Behind a telescope's 5 mm thick main ring, a frame must reach back to the rear pivot and turn with the ring, passing on a thrust of 49 N; side loads there are small. Measured back from the ring's rear face and sideways from its axis, the ring offers two slots 5.4 mm wide, from 145.8 to 166.2 mm either side, and M3 clearance holes at ±136; the pivot's two clamp halves grip a 5 mm thick tail that ends at 252 mm, with M3 screws at ±9, 240.5 mm back. The telescope's tail swings through the frame, reaching 171 mm back within 36 mm of the axis and 147 mm back at 80 mm from it, while the fixed base comes to about 150 mm from the axis at 175 mm back. It is used in dew; make 50 a year.

All the interfaces lie in one plane through the axis, so one U-shaped plate does the job. I cut it from 5 mm acrylic by laser.

The swinging tail sets the inner edge: 182 mm back at the middle, which leaves 11 mm, then sloping forward on both sides. Outside it, a band about 31 mm wide remains at the narrowest place.

Each arm carries half the thrust, 24.5 N. The narrowest section lies about 106 mm inward from the ring's slot, so the stress is 24.5 × 106 / (5 × 31² / 6) = 3.2 MPa. That is low enough for acrylic under constant load.

Tabs 20 mm wide fit the ring's slots. They are 4.6 mm long, so they stay below its front face. Beside each, a T-slot holds a captive M3 nut for a screw through the ring.

The sheet is weak against sideways bending, which is acceptable only because the pivot's side load is small.

The part in FreeCAD (millimetres):

```python
"""Yoke."""

import FreeCAD as App
import Part
from FreeCAD import Vector

SHEET = 5
PLAY = 0.4  # takes the scatter of laser, printer and sheet: extruded acrylic to ISO 7823-2 is 5 +-0.25
CUT_M3 = 3.6
NUT_SLOT = (2.7, 5.8)  # captive M3 nut in a plate's edge
YOKE = [(126, 0), (170, 0), (170, -78), (112, -176), (30, -226), (15, -252)]  # from the ring's back
YOKE_INSIDE = [(42, -182), (90, -151), (126, -68)]
YOKE_SCREW, YOKE_NUT, YOKE_TAB = 136, 6, (146, 166)
CLAMP_SCREWS = [(x, y) for x in (-9, 9) for y in (-243, -265)]
SIDES = (-1, 1)


def nut_slot(depth, shoulder, nut=NUT_SLOT):
    """The T-slot of a screw and captive nut; it runs from the origin toward -x."""
    screw = Part.makeBox(depth + 0.5, CUT_M3, SHEET, Vector(-depth, -CUT_M3 / 2, 0))
    pocket = Part.makeBox(nut[0], nut[1], SHEET, Vector(-shoulder - nut[0], -nut[1] / 2, 0))
    return screw.fuse(pocket)


half = [YOKE[0], (YOKE_TAB[0], 0), (YOKE_TAB[0], SHEET - PLAY), (YOKE_TAB[1], SHEET - PLAY), (YOKE_TAB[1], 0), *YOKE[1:]]
points = [*YOKE_INSIDE, *half, *[(-x, y) for x, y in reversed([*YOKE_INSIDE, *half])]]
outline = Part.makePolygon([Vector(x, y, 0) for x, y in [*points, points[0]]])
yoke = Part.Face(outline).extrude(Vector(0, 0, SHEET))

corners = [
    e for e in yoke.Edges
    if e.BoundBox.ZLength > SHEET / 2 and YOKE[-1][1] + 1 < e.CenterOfMass.y < -1
]
yoke = yoke.makeFillet(10, corners)

cuts = []
for s in SIDES:
    slot = nut_slot(12, YOKE_NUT).rotated(Vector(0, 0, 0), Vector(0, 0, 1), 90)
    cuts.append(slot.translated(Vector(s * YOKE_SCREW, 0, 0)))
for x, y in CLAMP_SCREWS[::2]:
    cuts.append(Part.makeCylinder(CUT_M3 / 2, SHEET, Vector(x, y + SHEET / 2, 0)))

result = yoke.cut(cuts)
Part.show(result)
```
